Technicians take this cover off to change a delivery robot's battery. It closes a hatch of 216 × 164 mm in the upright rear wall and carries the charging contacts.

From the hatch's centre, x sideways and z up:
- six M4 nuts in the wall at x ±119, z −75, 0 and 75
- a foam strip, 6 mm wide, round the hatch, squeezed from 3 to 2 mm
- a spacer round each of the six screws, 8 mm across and 2 mm long, on which the cover bears; a 14 mm ring of the same foam surrounds it
- a contact block, 140 × 48, on a 1 mm silicone gasket on the outside at z −31, with M4 screws at x ±61; its terminals reach back through the cover within 82 × 33

A switch and a socket limit it to x ±135, a drip edge above to z 105. The dock presses on the contacts with 20 N in all. Soup and cleaning water run down the wall. Make 600 a year.

The foam seals only if the cover stays flat between its screws, and the screws stand only along the two sides. A plain 1 mm sheet would bow over the 238 mm between them. So the top and bottom edges are folded outward into 12 mm lips, which stiffen exactly that span and leave the sealing face plain.

DC01 sheet, laser-cut, folded and painted all over, suits this; bare, it would rust under soup and cleaning water. Before painting, the cut edges that hands meet are broken by 0.3 mm. The cover is 254 × 182 mm: 19 mm beyond the hatch at each side for the screws, 9 mm above and below for the foam. The lips' free corners are rounded to 5 mm for the technician's hands.

The six screw holes are 5.5 mm, to take up the folded wall's tolerance. A window of 100 × 40 clears the terminals and stays hidden behind the contact block, whose gasket seals on a rim at least 4 mm wide. Two 5.4 mm holes take pressed-in nuts for that block.

The model, in CadQuery:

```python
"""Service cover. A lip along the top and the bottom keeps it flat on its gasket.

The origin is the hatch's centre, on the sealing face. Here y points up and z outward from the wall;
HATCH_Z and DOCK_Z are heights above the floor.
"""

import cadquery as cq

LOOSE = {3: 4, 4: 5.5, 5: 6.5, 6: 8}  # clearance holes that meet folded or welded pieces
CLINCH_HOLE = 5.4
SKIN = 1
SKIN_R = 1.5
HATCH_Z = 201
COVER_W = 254
COVER_H = 182
COVER_LIP = 12
COVER_SCREWS = [(x, z) for x in (-119, 119) for z in (-75, 0, 75)]
DOCK_Z = 170
DOCK_SCREW_X = 61
STRIP_PITCH = 24
STRIP_SCREW_X = 30
TERMINAL_L = 11
DOCK_WINDOW = (2 * (STRIP_SCREW_X + TERMINAL_L + 9), STRIP_PITCH + 16, 4)  # in the cover, round the terminals: width, height and corner


def trough(height, r):
    """A block as long as the cover is wide, standing on z = 0, its two long bottom edges rounded."""
    return (
        cq.Workplane("XY")
        .box(COVER_W, height, COVER_LIP, centered=(True, True, False))
        .edges("|X and <Z")
        .fillet(r)
    )


dock = (0, DOCK_Z - HATCH_Z)
width, height, corner = DOCK_WINDOW
window = (
    cq.Workplane("XY")
    .center(*dock)
    .rect(width, height)
    .extrude(SKIN)
    .edges("|Z")
    .fillet(corner)
)

cover = (
    trough(COVER_H, SKIN_R + SKIN)
    .cut(trough(COVER_H - 2 * SKIN, SKIN_R).translate((0, 0, SKIN)))
    .edges("|Y and >Z")
    .fillet(5)
    .pushPoints(COVER_SCREWS)
    .circle(LOOSE[4] / 2)
    .cutBlind(SKIN)
    .pushPoints([(x, dock[1]) for x in (-DOCK_SCREW_X, DOCK_SCREW_X)])
    .circle(CLINCH_HOLE / 2)
    .cutBlind(SKIN)
    .cut(window)
)

result = cover
```
